The body of a two-jaw pneumatic gripper guides its jaws, forms its cylinder for 8 bar and bolts to a robot; 800 are needed a year. Measure from the centre of the jaw face, z toward the base at 58 mm and jaws along y. Two jaws with T-bars 21.95 × 10.95 mm, centred at z 12.5 on 11.6 mm necks, slide 4 mm outwards from y ±40; a wedge moves 10 mm along z on an 11.95 mm rod, with ears 5.95 mm wide and 31 mm long in x that take 1.9 kN sideways. The piston needs a 35 mm bore and stops at z 30, a spring 28.6 mm across, of 3 mm wire and up to 314 N, stands at z 20, and an M37 × 0.75 cover seats at z 53.8. Provide M5 screws at x ±16, y ±26 in the base and across x at y ±26, z 28; M5 air ports at y ±20, z 38; a grease nipple; and room for 4 mm round magnetic switches. Trip dogs 7.8 mm wide sit in the jaws' outer ends, up to z 19 and in to y ±24.5, under M8 inductive switches at y ±37.5; their locking screws, at y ±32.6, z 15, are turned from the +x side. The wedge's core is 12.6 mm in x and 12.4 mm in y, and a 36 × 26 mm plate covers it, seated at z 1.2 with M2.5 screws at x ±13, y ±8.

Jaw guide, rod guide and cylinder must line up, so they are cut in one block of 7075-T6, milled from bar, with the cylinder turned and honed. Hard anodising gives the steel jaws a surface to run on. Running slots and bores are cut 0.03 mm wider for the coat, which leaves 0.05 mm of play at the jaws, ears and rod.

The block is 42 mm wide. It is 80 mm long at the guide and 64 mm at the cylinder. The wedge's ears run in a 6 mm cross slot. The floor and an 18 mm collar guide the rod over 12 mm, seal groove included. The collar also stops the piston, and the spring stands in a well around it. That leaves a 2 mm floor over the jaw slot: 0.8 × 22² / (2 × 2²) = 48 MPa from air at 8 bar, taken as a clamped strip. The spring presses on the same floor: 314 / (π × 25.6 × 3) = 1.3 MPa under its wire, which adds at most 1.3 × 22² / (2 × 2²) = 79 MPa. The 127 MPa together is about a quarter of the alloy's yield strength of some 480 MPa.

Drilled risers of 2.5 mm carry air from the ports to windows at both ends of the bore. The switch grooves are drilled beside the bore and opened by 3 mm slits.

CAD program (CadQuery, mm):

```python
"""Housing."""

import math
import cadquery as cq


class Drilling:
    def __init__(self, drill, depth, size=0, length=0, mouth=0):
        self.drill, self.depth = drill, depth
        self.size, self.length, self.mouth = size, length, mouth


DRILL_ANGLE = 140
EDGE = 0.3  # broken edges and lead-ins
COAT = 0.03  # hard anodising closes a slot or bore by its own thickness: those that run are cut so much wider
JAW_STROKE = 4
LENGTH, WIDTH, HEIGHT = 80, 42, 58
BLOCK_LENGTH, SHOULDER_Z = 64, 26
CORNER_R, FLANK_R, SHOULDER_CHAMFER, SHOULDER_R = 2, 3, 0.5, 0.5
NOTCH_W, NOTCH_Y, NOTCH_Z, NOTCH_LEDGE = 9, 37.5, 20, 0.7  # an M8 inductive switch of 1.5 mm range stops on the ledge, 1 over the dog's cam
GROOVE_X, GROOVE_Y = -19.1, 10  # C-slots for round 4 mm magnetic switches
GROOVE = Drilling(4.2, 38.5, mouth=4.6)
SLIT_W, SLIT_DEPTH, SLIT_END_Z, SLIT_CHAMFER = 3, 2, 18.5, 0.2
LABEL_W = 15.5
LABEL_H = 12
LABEL_R = 2
LABEL_Z = 10.2
LABEL_GAP, LABEL_RECESS = 0.3, 0.3
MOUNT_X, MOUNT_Y = 16, 26
MOUNT = Drilling(4.2, 25, 5, 10, 5.3)  # M5 from the base, open to the jaw side for M4 screws
MOUNT_CBORE_D, MOUNT_CBORE_DEPTH = 7.5, 34  # for ISO 4762 M4 heads
DOWEL = Drilling(3.8, 7, 4, 6, 4.2)  # 4 H7 for ISO 8734 dowels
SIDE_Z, SIDE_CBORE_D, SIDE_CHAMFER = 28, 9.5, 0.15  # for ISO 4762 M5 screws
SIDE_HOLE_D, SIDE_CBORE_DEPTH = 5.5, 22
BACK_DOWEL_Y = 18
BRACKET_X, BRACKET_Z = 6, (38.5, 30.5)
BRACKET = Drilling(2.5, 6.8, 3, 6, 3.2)  # M3 for the switch's bracket; the lower meets the side screw's hole 3.4 deep
PORT_Y, PORT_Z = 20, 38
PORT = Drilling(4.2, 8, 5, 6.6, 5.3)  # M5 air port
AIRWAY_D = 3
HOSELESS_X, RISER_X = 12.5, 5
BASE_PORT = Drilling(2.5, HEIGHT - PORT_Z, 3, 5.5, 3.2)  # M3
CLOSING_RISER = Drilling(2.5, 28, 3, 5.5, 3.2)
WINDOW_D, WINDOW_REACH, WINDOW_H = 16, 20.5, 1.5  # crescents that join the risers to the bore
CLOSING_WINDOW_Z, OPENING_WINDOW_Z = 30.3, 49
WINDOW_RELIEF, WINDOW_RAMP = 0.3, 0.8  # the piston's seal clears the opening window's edges on its way in
NIPPLE_Y, NIPPLE_Z, NIPPLE_SINK = 15, 13, 0.2
NIPPLE_SEAT_D = 5.2
NIPPLE_HEAD_H = 2
GREASE_WAY = Drilling(3.3, 12, 3.5, 11)  # 3.5 H7 for a drive-in funnel nipple
GREASE_GROOVE_W, GREASE_GROOVE_DEPTH, GREASE_GROOVE_R = 2, 0.8, 10  # from the nipple to the wedge and along both jaws
BAR_W, BAR_H, SLOT_Z, NECK_SLOT_W = 22, 11, 18, 12
LIP_Z, LIP_CHAMFER = SLOT_Z - BAR_H, 0.4
ROOF_Z = SLOT_Z + COAT / 2
CHANNEL_Y, CHANNEL_Z = 26, 19.3  # room for the trip dog in the slot's roof
WELL_W, WELL_L, WELL_R = 14, 16, 3.2  # room for the wedge's core between the lips
CROSS_SLOT_W, CROSS_SLOT_L, CROSS_SLOT_R = 6, 35.4, 2.6  # guides the wedge's ears, against a part that meets one jaw first
KEY_SLOT_W = 4  # in the back: a 3 mm bit reaches the dogs' locking screws anywhere in the stroke
BORE_D = 35
FLOOR_Z, BORE_LEAD = 30, (0.45, 1.3)  # the ramp's mouth is 35.9, for seals that stand at 35.45
ROD_BORE_D, COLLAR_D = 12, 18
SPRING_WELL_D, SPRING_WELL_Z, SPRING_WELL_R = 34.4, 20, 2  # the radius at the collar's foot centres the spring
ROD_GLAND_D, ROD_GLAND_W, ROD_GLAND_Z = 15.4, 2.6, 24
THREAD_RELIEF_D, THREAD_RELIEF_W = 37.2, 1.5
COVER_D, COVER_SINK = 37, 0.2  # set back from the base, so that the gripper stands on its housing
COVER_THREAD_L = 4
COVER_Z = HEIGHT - COVER_SINK
COVER_SEAT_Z = COVER_Z - COVER_THREAD_L
PLATE_W = 36
PLATE_L = 26
PLATE_R = 4
PLATE_RECESS = 1.2
PLATE_GAP = 0.3
PLATE_SCREW_X = 13
PLATE_SCREW_Y = 8
PLATE_THREAD = Drilling(2.05, 5.8, 2.5, 5, 2.7)  # M2.5
JAW_PROUD = 1
LOCK_Y = 7.4
LOCK_AT = 16
KEY_SLOT_Y, KEY_SLOT_Z = LENGTH / 2 - LOCK_Y + JAW_STROKE / 2, LOCK_AT - JAW_PROUD
SIDES = (-1, 1)
FROM_BELOW = (True, True, False)
FRONT = cq.Plane((-WIDTH / 2, 0, 0), (0, -1, 0), (-1, 0, 0))
BACK = cq.Plane((WIDTH / 2, 0, 0), (0, 1, 0), (1, 0, 0))
BASE = cq.Plane((0, 0, HEIGHT), (1, 0, 0), (0, 0, 1))


def drill_point(d):
    return d / 2 / math.tan(math.radians(DRILL_ANGLE / 2))


def turned(*corners):
    """A round shape about Z, from the (radius, z) corners of half its section."""
    return cq.Workplane("XZ").polyline(corners).close().revolve(360, (0, 0, 0), (0, 1, 0))


def placed(shape, points):
    """Copies of a shape at the points of a workplane."""
    return points.eachpoint(lambda place: shape.val().moved(place), True)


def drilled(hole, points):
    """The room of a Drilling that goes down from each point of a workplane."""
    top = (hole.size or hole.drill) / 2
    corners = [(0, 0), (hole.mouth / 2, 0), (top, top - hole.mouth / 2)]
    if hole.size:
        corners += [(top, -hole.length), (hole.drill / 2, -hole.length)]
    corners += [(hole.drill / 2, -hole.depth), (0, -hole.depth - drill_point(hole.drill))]
    return placed(turned(*corners), points)


def rounded_block(width, length, height, radius):
    """A block that stands on the origin, with rounded upright edges."""
    return cq.Workplane("XY").box(width, length, height, centered=FROM_BELOW).edges("|Z").fillet(radius)


def window_centre(side):
    """Centre of the crescent that joins the riser on that side to the bore."""
    way = cq.Vector(RISER_X, side * PORT_Y, 0).normalized() * (WINDOW_REACH - WINDOW_D / 2)
    return way.x, way.y


def window_relief():
    """The (radius, z) corners of the ramped ring in which the opening window lies."""
    bore, top = (BORE_D + COAT) / 2, OPENING_WINDOW_Z + WINDOW_H
    return [(bore, OPENING_WINDOW_Z - WINDOW_RAMP), (bore + WINDOW_RELIEF, OPENING_WINDOW_Z), (bore + WINDOW_RELIEF, top), (bore, top + WINDOW_RAMP)]


# Cylinder block
block = (
    cq.Workplane("XY", origin=(0, 0, SHOULDER_Z - SHOULDER_CHAMFER))
    .box(WIDTH, BLOCK_LENGTH, HEIGHT - SHOULDER_Z + SHOULDER_CHAMFER, centered=FROM_BELOW)
    .edges("|Z or >Z")
    .chamfer(EDGE)
)

# Guide block, with a chamfered shoulder and rounded flanks
guide = rounded_block(WIDTH, LENGTH, SHOULDER_Z, CORNER_R).faces(">Z").edges().chamfer(SHOULDER_CHAMFER)
shoulder_y = BLOCK_LENGTH / 2 + SHOULDER_R
shoulder = (
    cq.Workplane("YZ", origin=(0, 0, SHOULDER_Z))
    .rect(2 * shoulder_y, 2 * SHOULDER_R)
    .extrude(WIDTH / 2 - SHOULDER_CHAMFER, both=True)
    .cut(
        cq.Workplane("YZ", origin=(0, 0, SHOULDER_Z))
        .pushPoints([(-shoulder_y, SHOULDER_R), (shoulder_y, SHOULDER_R)])
        .circle(SHOULDER_R)
        .extrude(WIDTH, both=True)
    )
)
flanks = cq.Workplane("XY").box(WIDTH, 2 * LENGTH, HEIGHT, centered=FROM_BELOW).edges("|Y and <Z").fillet(FLANK_R)
housing = block.union(guide).union(shoulder).intersect(flanks)
housing = housing.cut(
    cq.Workplane("YZ")
    .pushPoints([(-LENGTH / 2, 0), (LENGTH / 2, 0)])
    .polygon(4, 2 * SHOULDER_CHAMFER)
    .extrude(WIDTH, both=True)
)

# T-slot, with the trip dogs' channels and the switch notches at its ends
neck, bar, lip = NECK_SLOT_W / 2, (BAR_W + COAT) / 2, LIP_Z - COAT / 2
slot_side = [(neck, 0), (neck, lip - LIP_CHAMFER), (neck + LIP_CHAMFER, lip), (bar, lip), (bar, ROOF_Z)]
housing = housing.cut(
    cq.Workplane("XZ")
    .polyline(slot_side + [(-x, z) for x, z in reversed(slot_side)])
    .close()
    .extrude(LENGTH, both=True)
)
for inner_y, width, bottom, top in (
    (CHANNEL_Y, NOTCH_W, SLOT_Z, CHANNEL_Z),
    (NOTCH_Y, NOTCH_W - 2 * NOTCH_LEDGE, CHANNEL_Z, NOTCH_Z),
    (NOTCH_Y, NOTCH_W, NOTCH_Z, SHOULDER_Z),
):
    housing = housing.cut(
        cq.Workplane("XY", origin=(0, 0, bottom))
        .pushPoints([(0, -LENGTH / 2), (0, LENGTH / 2)])
        .slot2D(LENGTH - 2 * inner_y + width, width, 90)
        .extrude(top - bottom)
    )
mouth_w = NOTCH_W + 2 * EDGE
for s in SIDES:
    housing = housing.cut(
        cq.Workplane("YX", origin=(0, s * LENGTH / 2, SHOULDER_Z))
        .slot2D(LENGTH - 2 * NOTCH_Y + mouth_w, mouth_w)
        .extrude(2 * EDGE, taper=45)
    )
housing = housing.cut(
    cq.Workplane(BACK)
    .pushPoints([(-KEY_SLOT_Y, KEY_SLOT_Z), (KEY_SLOT_Y, KEY_SLOT_Z)])
    .slot2D(JAW_STROKE + KEY_SLOT_W, KEY_SLOT_W)
    .extrude(-WIDTH / 2)
)

# Well and guide for the wedge, and the seat of the plate that covers them
housing = (
    housing
    .cut(rounded_block(WELL_W, WELL_L, ROOF_Z, WELL_R))
    .cut(rounded_block(CROSS_SLOT_L, CROSS_SLOT_W + COAT, ROOF_Z, CROSS_SLOT_R))
    .cut(
        cq.Workplane("YZ", origin=(0, 0, PLATE_RECESS))
        .pushPoints([(s * (CROSS_SLOT_W + COAT) / 2, 0) for s in SIDES])
        .polygon(4, 2 * EDGE)
        .extrude(CROSS_SLOT_L / 2 - CROSS_SLOT_R, both=True)
    )
    .cut(rounded_block(PLATE_W + 2 * PLATE_GAP, PLATE_L + 2 * PLATE_GAP, PLATE_RECESS, PLATE_R + PLATE_GAP))
    .cut(drilled(
        PLATE_THREAD,
        cq.Workplane("YX", origin=(0, 0, PLATE_RECESS)).rarray(2 * PLATE_SCREW_Y, 2 * PLATE_SCREW_X, 2, 2),
    ))
)

# Cylinder: rod bore and gland, spring well, bore, and the cover's thread
rod, gland, collar, well = (d / 2 for d in (ROD_BORE_D + COAT, ROD_GLAND_D, COLLAR_D, SPRING_WELL_D))
bore, thread, relief = (d / 2 for d in (BORE_D + COAT, COVER_D, THREAD_RELIEF_D))
cylinder = turned(
    (0, ROOF_Z), (rod + EDGE, ROOF_Z), (rod, ROOF_Z + EDGE),
    (rod, ROD_GLAND_Z), (gland, ROD_GLAND_Z), (gland, ROD_GLAND_Z + ROD_GLAND_W), (rod, ROD_GLAND_Z + ROD_GLAND_W),
    (rod, FLOOR_Z - EDGE), (rod + EDGE, FLOOR_Z),
    (collar - EDGE, FLOOR_Z), (collar, FLOOR_Z - EDGE), (collar, SPRING_WELL_Z), (well, SPRING_WELL_Z), (well, FLOOR_Z),
    (bore, FLOOR_Z), *window_relief(), (bore, COVER_SEAT_Z - BORE_LEAD[1]), (bore + BORE_LEAD[0], COVER_SEAT_Z),
    (relief, COVER_SEAT_Z), (relief, COVER_SEAT_Z + THREAD_RELIEF_W), (thread, COVER_SEAT_Z + THREAD_RELIEF_W),
    (thread, HEIGHT - EDGE), (thread + EDGE, HEIGHT), (0, HEIGHT),
)
cylinder = (
    cylinder.edges("%CIRCLE")
    .filter(lambda e: abs(e.Center().z - SPRING_WELL_Z) < EDGE)
    .fillet(SPRING_WELL_R)
)
housing = housing.cut(cylinder)

# Mounting holes
side_hole, side_cbore = SIDE_HOLE_D / 2, SIDE_CBORE_D / 2
side_screw = turned(
    (0, 0), (side_cbore + SIDE_CHAMFER, 0), (side_cbore, -SIDE_CHAMFER), (side_cbore, -SIDE_CBORE_DEPTH),
    (side_hole, -SIDE_CBORE_DEPTH), (side_hole, EDGE - WIDTH), (side_hole + EDGE, -WIDTH), (0, -WIDTH),
)
housing = (
    housing
    .cut(
        cq.Workplane("XY")
        .rarray(2 * MOUNT_X, 2 * MOUNT_Y, 2, 2)
        .circle(MOUNT_CBORE_D / 2)
        .extrude(MOUNT_CBORE_DEPTH)
    )
    .cut(drilled(MOUNT, cq.Workplane(BASE).rarray(2 * MOUNT_X, 2 * MOUNT_Y, 2, 2)))
    .cut(drilled(DOWEL, cq.Workplane(BASE).pushPoints([(0, -MOUNT_Y), (0, MOUNT_Y)])))
    .cut(placed(side_screw, cq.Workplane(FRONT).pushPoints([(-MOUNT_Y, SIDE_Z), (MOUNT_Y, SIDE_Z)])))
    .cut(drilled(DOWEL, cq.Workplane(BACK).pushPoints([(-BACK_DOWEL_Y, SIDE_Z), (BACK_DOWEL_Y, SIDE_Z)])))
)
for s in SIDES:
    end = cq.Plane((BRACKET_X, s * BLOCK_LENGTH / 2, 0), (-s, 0, 0), (0, s, 0))
    housing = housing.cut(drilled(BRACKET, cq.Workplane(end).pushPoints([(0, z) for z in BRACKET_Z])))

# Air ways: front and back ports on a cross drilling, hoseless ports, risers and their windows
ports = [(-PORT_Y, PORT_Z), (PORT_Y, PORT_Z)]
housing = (
    housing
    .cut(drilled(PORT, cq.Workplane(FRONT).pushPoints(ports)))
    .cut(drilled(PORT, cq.Workplane(BACK).pushPoints(ports)))
    .cut(cq.Workplane(FRONT).pushPoints(ports).circle(AIRWAY_D / 2).extrude(-WIDTH))
    .cut(drilled(
        BASE_PORT,
        cq.Workplane(BASE).pushPoints([(HOSELESS_X, -PORT_Y), (HOSELESS_X, PORT_Y), (RISER_X, PORT_Y)]),
    ))
    .cut(drilled(CLOSING_RISER, cq.Workplane(BASE).pushPoints([(RISER_X, -PORT_Y)])))
)
for s, z in zip(SIDES, (CLOSING_WINDOW_Z, OPENING_WINDOW_Z)):
    housing = housing.cut(
        cq.Workplane("XY", origin=(*window_centre(s), z)).circle(WINDOW_D / 2).extrude(WINDOW_H)
    )

# Sensor grooves
slit_length = 2 * (HEIGHT - SLIT_END_Z)
slits = cq.Workplane("YZ", origin=(-WIDTH / 2, 0, HEIGHT)).pushPoints([(-GROOVE_Y, 0), (GROOVE_Y, 0)])
housing = (
    housing
    .cut(drilled(GROOVE, cq.Workplane(BASE).pushPoints([(GROOVE_X, -GROOVE_Y), (GROOVE_X, GROOVE_Y)])))
    .cut(slits.slot2D(slit_length, SLIT_W, 90).extrude(SLIT_DEPTH))
)
for s in SIDES:
    housing = housing.cut(
        cq.Workplane("YZ", origin=(-WIDTH / 2, s * GROOVE_Y, HEIGHT))
        .slot2D(slit_length + 2 * SLIT_CHAMFER, SLIT_W + 2 * SLIT_CHAMFER, 90)
        .extrude(2 * SLIT_CHAMFER, taper=45)
    )

# Grease way, its grooves in the T-slot's walls, and the label recess
grease_groove = rounded_block(
    BAR_W + 2 * GREASE_GROOVE_DEPTH, 2 * (NIPPLE_Y + GREASE_GROOVE_R), GREASE_GROOVE_W, GREASE_GROOVE_R
).translate((0, 0, NIPPLE_Z - GREASE_GROOVE_W / 2))
seat_depth = NIPPLE_SINK + NIPPLE_HEAD_H
nipple = turned(
    (0, 0), (NIPPLE_SEAT_D / 2, 0), (NIPPLE_SEAT_D / 2, -seat_depth), (GREASE_WAY.size / 2, -seat_depth),
    (GREASE_WAY.size / 2, -GREASE_WAY.length), (0, -GREASE_WAY.length),
)
label = (
    cq.Workplane("YZ", origin=(-WIDTH / 2, 0, LABEL_Z))
    .rect(LABEL_W + 2 * LABEL_GAP, LABEL_H + 2 * LABEL_GAP)
    .extrude(LABEL_RECESS)
    .edges("|X")
    .fillet(LABEL_R + LABEL_GAP)
)
housing = (
    housing
    .cut(grease_groove)
    .cut(placed(nipple, cq.Workplane(FRONT).pushPoints([(-NIPPLE_Y, NIPPLE_Z)])))
    .cut(label)
)

result = housing
```
